This piece joins the turning output of a robot's forearm reducer to the forearm, and supports a drive tube that runs through both. Distances in mm from the output's end face.
- Output: 129.9 across, eight M8 threads on a 106 circle. The reducer's fixed case, 168 across, lies 5 behind the end face.
- Forearm: its root face is 35 away, 168 across, with a centring bore 84 across and 5 deep and twelve clearance holes for M8 on a 148 circle.
- Drive tube: 30 across. It needs a 30 x 42 x 7 lip seal from 0 to 7, to keep grease out of the forearm, and a 47 mm bearing from 25 to 34 that is free to slide endways.
- Peak loads: 790 N m of torque and about 2,100 N m of bending.
- It hangs on the elbow, so keep it light. Splash outside.
- 1,500 a year.

Everything here is round and on one axis, so I turn it from 6061-T6 bar, then drill and tap it. It weighs about 2 kg; steel would be nearly three times that.

The screws go on two circles. Eight M8 on 106 mm come in from the forearm's side, with their heads sunk in 15 mm counterbores so the forearm can seat over them. Twelve threads on 148 mm take the forearm's own screws. At 790 N m the inner ones carry 1.9 kN each in shear, and bending adds up to 4 × 2,100/(8 × 0.106) = 9.9 kN of pull.

A 130 mm recess, 3 mm deep, centres the piece on the output and leaves 2 mm to the fixed case. An 83.9 mm spigot centres the forearm. The bore steps from 42 mm for the seal, through 38, to 47.02 mm for the bearing, which is loose enough to slide when the tube grows.

CAD program (build123d, mm):

```python
"""Forearm adapter. z = 0 is the rim of the recess; the output's end face, from which the brief measures, is at z = 3. The forearm lies toward +z."""

import math
from collections import namedtuple
from build123d import *

def polar(r, angle, centre=(0, 0)):
    return centre[0] + r * math.cos(math.radians(angle)), centre[1] + r * math.sin(math.radians(angle))


def ring(r, count, first=0, centre=(0, 0)):
    return [polar(r, first + 360 * k / count, centre) for k in range(count)]


def rect(u0, u1, v0, v1, r=0):
    return [(u0, v0, r), (u1, v0, r), (u1, v1, r), (u0, v1, r)]


def square(side, centre=(0, 0), r=0):
    return rect(centre[0] - side / 2, centre[0] + side / 2, centre[1] - side / 2, centre[1] + side / 2, r)


LEAD = 0.5
PRESS = 0.01
DRIVEN = 0.04
SLIP = 0.02  # play of an outer ring that floats (G6)
CUP_IN_STEEL = 0.02
G18 = 9.73  # G1/8 pipe thread, ISO 228
PITCHES = {3: 0.5, 4: 0.7, 5: 0.8, 6: 1, 8: 1.25, G18: 0.907, 10: 1.5, 12: 1.75, 14: 2, 16: 2}
CLEAR = {3: 3.4, 4: 4.5, 5: 5.5, 6: 6.6, 8: 9, 10: 11, 12: 13.5, 14: 15.5, 16: 17.5, 20: 24}
CIRCLIPS = {12: (11.5, 15, 1), 24: (20.6, 25.2, 1.2), 28: (24.4, 29.4, 1.2), 32: (27.6, 33.7, 1.2)}  # DIN 471, DIN 472: inside, outside, thickness
STRIKER_SHANK = 30
J4_CARRIER_SCREWS = ring(53, 8, 22.5)
ROOT_SCREWS = ring(74, 12, 18)
SLEEVE_COLLAR = 88
ADAPTER_FLANGE = 14
Turned = namedtuple("Turned", "outside inside")
TURNED = {
    "J1 pipe": Turned([(70 + 2 * DRIVEN, 0, 20), (76, 20, 25), (70.2, 25, 172), (70, 172, 198)], [(64, 0, 198)]),
    "J3 pipe": Turned([(48 + DRIVEN, 0, 13), (54, 13, 17), (48.2, 17, 128), (48, 128, 152)], [(42, 0, 152)]),
    "Stop pin": Turned([(9.96, 0, 34), (12.03, 34, 42), (14, 42, 86)], []),
    "Stop striker": Turned([(24 + DRIVEN, 0, STRIKER_SHANK), (26, STRIKER_SHANK, 58)], []),
    "Forearm adapter": Turned([(168, 0, 38), (83.9, 38, 42)], [(130, 0, 3), (42, 3, 10), (38, 10, 27), (47 + SLIP, 27, 42)]),
    "Bearing sleeve": Turned([(63.96, 0, 77), (SLEEVE_COLLAR - 0.1, 77, 81)], [(47, 0, 9), (42, 9, 63), (47, 63, 74), (52, 74, 81)]),
    "Trunnion": Turned([(29.97, 0, 19), (50, 19, 33), (45 + PRESS, 33, 47)], [(21, 0, 3), (24, 3, 20), (26, 20, 33), (32, 33, 47)]),
    "Cross shaft": Turned([(12 + PRESS, 0, 31), (15, 31, 48), (12 + PRESS, 48, 78)], []),
    "Idler pin": Turned([(12.03, 0, 16), (16, 16, 21), (12 + PRESS, 21, 32)], []),
    "J4 journal": Turned([(14, 0, 12), (18, 12, 14), (14 + PRESS, 14, 40)], []),  # carries the far end of the J4 pinion
    # From the elbow: gear seat, seal track, bearing seat, plain tube, seal track, bearing seat, relief, seat of bearing and mitre gear
    "J5 drive tube": Turned([(28 + PRESS, 0, 20), (29.9, 20, 141), (30 + PRESS, 141, 150), (32, 150, 715), (31.9, 715, 731), (30 + PRESS, 731, 740), (29.9, 740, 794), (30 + PRESS, 794, 838)],
                            [(21, 0, 5), (18, 5, 782), (20 - CUP_IN_STEEL, 782, 822), (24, 822, 838)]),
    # Two needle bearings 40 apart carry its mitre gear; the rollers of the second run on the bar itself, 14 h6 at 60 HRC
    "J6 drive shaft": Turned([(12 + PRESS, 0, 35), (14, 35, 852), (12 + PRESS, 852, 882.5)], []),
    "Tool adapter": Turned([(62.97, -5, 0), (126, 0, ADAPTER_FLANGE), (72, ADAPTER_FLANGE, 85), (39.96, 85, 88)], [(30, -5, 88)]),
    "Cylinder cap": Turned([(83.9, 0, 2), (79.94, 2, 7.9)], []),
    # The relieved rims let the air in at each end of the stroke; the shoulder stops on the cylinder's roof
    "Piston": Turned([(77, 0, 1.5), (79.92, 1.5, 8.5), (77, 8.5, 10), (44, 10, 11.9), (23.94, 11.9, 42)], []),
}
GROOVES = {"Cylinder cap": [(76.8, 3.4, 6.2)], "Piston": [(75.2, 3, 7), (8, 29.97, 38.03)],
           "Trunnion": [(CIRCLIPS[24][1], 16, 17.3), (33.7, 43, 44.3)], "Idler pin": [(11.5, 29, 30.1)], "Idler gear": [(29.4, 1.7, 3)]}
CONES = {"J1 pipe": (66, 193, 198), "J3 pipe": (44.5, 147, 152), "Trunnion": (48, 30.5, 33),  # a step's tapered end: lead-ins for DIN 3760 seals
         "Stop pin": (7, 46, 86), "Stop striker": (15.6, 50, 58)}
UNIT = {"X": Vector(1, 0, 0), "Y": Vector(0, 1, 0), "Z": Vector(0, 0, 1)}
ACROSS = {"X": "YZ", "Y": "XZ", "Z": "XY"}
CUT = Mode.SUBTRACT
HERE = Location()


def sign(way):
    return -1 if way[0] == "-" else 1


def heading(way):
    return UNIT[way[-1]] * sign(way)


def spot(way, level, u=0, v=0):
    first, second = ACROSS[way[-1]]
    return UNIT[way[-1]] * level + UNIT[first] * u + UNIT[second] * v


def stand(way, level, at=(0, 0), turn=0):
    """The place whose z points that way."""
    return Plane(spot(way, level, *at), UNIT[ACROSS[way[-1]][0]], heading(way)).location * Rot(0, 0, turn)


def roundings(corners):
    """Each corner as the points where its rounding starts, is half way and ends."""
    points = [Vector(u, v) for u, v, _ in corners]
    for k, (p, (_, _, r)) in enumerate(zip(points, corners)):
        back, on = (points[k - 1] - p).normalized(), (points[(k + 1) % len(points)] - p).normalized()
        half = math.acos(back.dot(on)) / 2
        yield p + back * (r / math.tan(half)), p + (back + on).normalized() * (r / math.sin(half) - r), p + on * (r / math.tan(half))


def outline(corners):
    area = sum(a[0] * b[1] - a[1] * b[0] for a, b in zip(corners, corners[1:] + corners[:1]))
    arcs = list(roundings(corners if area > 0 else corners[::-1]))
    with BuildSketch() as sketch:
        with BuildLine():
            for (start, middle, end), following in zip(arcs, arcs[1:] + arcs[:1]):
                if start != end:
                    ThreePointArc(start, middle, end)
                if end != following[0]:
                    Line(end, following[0])
        make_face()
    return sketch.sketch


def pad(axis, corners, start, end, draft=0, edge=0, mode=Mode.ADD, frame=HERE):
    """Extrudes an outline from start to end, narrowing by draft, with the far edge rounded."""
    plane = Plane(stand(("+" if end > start else "-") + axis[-1], start))
    flip = round(plane.y_dir.dot(UNIT[ACROSS[axis[-1]][1]]))
    with BuildPart() as feature:
        extrude(outline([(u, v * flip, r) for u, v, r in corners]), abs(end - start), taper=draft)
        if edge:
            fillet(feature.faces().sort_by(Axis.Z)[-1].edges(), edge)
    add(frame * plane.location * feature.part, mode=mode)


def boss(axis, profile, at=(0, 0), mode=Mode.ADD):
    """Revolves rows of (radius, level, corner radius)."""
    with BuildPart() as feature:
        revolve(Plane.XZ * outline(profile), Axis.Z)
    add(stand("+" + axis, 0, at) * feature.part, mode=mode)


def contour(steps, bore=False, lead=LEAD, cone=None):
    """The (radius, z) line of turned steps, with a lead-in on each edge that stands out."""
    line, out = [], -1 if bore else 1
    for k, (d, start, end) in enumerate(steps):
        proud = [not 0 <= n < len(steps) or (d - steps[n][0]) * out > 2.5 * lead for n in (k - 1, k + 1)]
        line += [(d / 2 - out * lead, start), (d / 2, start + lead)] if proud[0] else [(d / 2, start)]
        if cone and end == cone[2]:
            line += [(d / 2, cone[1]), (cone[0] / 2, end)]
        else:
            line += [(d / 2, end - lead), (d / 2 - out * lead, end)] if proud[1] else [(d / 2, end)]
    return line


def turned(outside, inside=(), lead=LEAD, cone=None):
    hollow = contour(inside, bore=True) if inside else [(0, outside[0][1]), (0, outside[-1][2])]
    boss("Z", [(r, z, 0) for r, z in contour(outside, lead=lead, cone=cone) + hollow[::-1]])


def band(inner, outer, start, end, mode=Mode.ADD):
    boss("Z", rect(inner / 2, outer / 2, start, end), mode=mode)


Facing = namedtuple("Facing", "way level corners over frame", defaults=(8, HERE))
Pocket = namedtuple("Pocket", "way level corners over frame", defaults=(8, HERE))
Profile = namedtuple("Profile", "way level corners over frame", defaults=(HERE,))
Bevel = namedtuple("Bevel", "way level corners size frame", defaults=(HERE,))
Bore = namedtuple("Bore", "way level at d floor fit frame", defaults=(True, HERE))
Groove = namedtuple("Groove", "way level at d width bore frame", defaults=(HERE,))
Holes = namedtuple("Holes", "way level places d depth kind seat over frame", defaults=("drill", 0, 0, HERE))
POINT, LONG_POINT = math.tan(math.radians(20)), math.tan(math.radians(31))  # of a carbide drill and a long twist drill, per unit of radius


def tapped(way, level, places, size, depth, **more):
    return Holes(way, level, places, size, depth, "tap", **more)


def passing(way, level, places, size, depth, **more):
    return Holes(way, level, places, CLEAR[size], depth, **more)


def drill_of(holes):
    """Size and depth of the drill that opens these holes."""
    if holes.kind == "tap":
        return round((holes.d - PITCHES[holes.d]) * 10 + 0.01) / 10, holes.depth + 2.5 * PITCHES[holes.d]
    return (holes.d - 0.2, holes.depth + 1.5) if holes.kind == "ream" else (holes.d, holes.depth)


def section_of(cut):
    """The (radius, z) line of a round cut, from its top down."""
    if isinstance(cut, Groove):
        return [(cut.d / 2, cut.width), (cut.d / 2, 0), (0, 0)]
    if isinstance(cut, Bore):
        r, depth = cut.d / 2, abs(cut.level - cut.floor)
        return [*([(r + LEAD, 0), (r, -LEAD)] if cut.fit else [(r, 0)]), (r, -depth), (0, -depth)]
    if cut.kind == "sink":
        return [(cut.seat / 2, 0), (cut.d / 2, (cut.d - cut.seat) / 2), (cut.d / 2, -cut.depth), (0, -cut.depth)]
    line = [(cut.seat / 2, cut.over), (cut.seat / 2, 0)] if cut.seat else []
    if not cut.d:
        return [*line, (0, 0)]
    d, depth = drill_of(cut)
    line += [(cut.d / 2, 0 if cut.seat else cut.over)]
    if cut.kind in ("tap", "ream"):
        line += [(cut.d / 2, -cut.depth), (d / 2, -cut.depth)]
    return [*line, (d / 2, -depth), (0, -depth - (LONG_POINT if cut.kind == "long" else POINT) * d / 2)]


def machine(cuts):
    for cut in cuts:
        if isinstance(cut, (Facing, Pocket)):
            pad(cut.way, cut.corners, cut.level, cut.level + sign(cut.way) * cut.over, mode=CUT, frame=cut.frame)
        elif isinstance(cut, Profile):
            pad(cut.way, cut.corners, cut.level, cut.level + sign(cut.way) * cut.over)
        elif isinstance(cut, Bevel):
            below = cut.level - sign(cut.way) * cut.size
            with BuildPart() as edge:
                pad(cut.way, square(2000), below, cut.level)
                pad(cut.way, cut.corners, below, cut.level, 45, mode=CUT)
            add(edge.part, mode=CUT)
        else:
            line = section_of(cut)
            with BuildPart() as hole:
                boss("Z", [(r, z, 0) for r, z in [(0, line[0][1]), *line]])
            places = cut.places if isinstance(cut, Holes) else [cut.at]
            add([cut.frame * stand(cut.way, cut.level, at) * hole.part for at in places], mode=CUT)


def lathe_piece(name, lead=LEAD):
    with BuildPart() as piece:
        turned(*TURNED[name], lead, CONES.get(name))
        for d, start, end in GROOVES.get(name, []):
            band(*((10, d) if TURNED[name].inside else (d, 200)), start, end, CUT)
    return piece.part


def flipped(places):
    return [(u, -v) for u, v in places]


FOREARM_ADAPTER_CUTS = [passing("+Z", 23, J4_CARRIER_SCREWS, 8, 21, seat=15, over=15), tapped("+Z", 38, flipped(ROOT_SCREWS), 8, 20)]
cuts = FOREARM_ADAPTER_CUTS
skin = lathe_piece("Forearm adapter")
core = None

with BuildPart() as piece:
    if skin:
        add(skin)
    if core:
        add(core, mode=CUT)
    machine(cuts)

result = piece.part
```
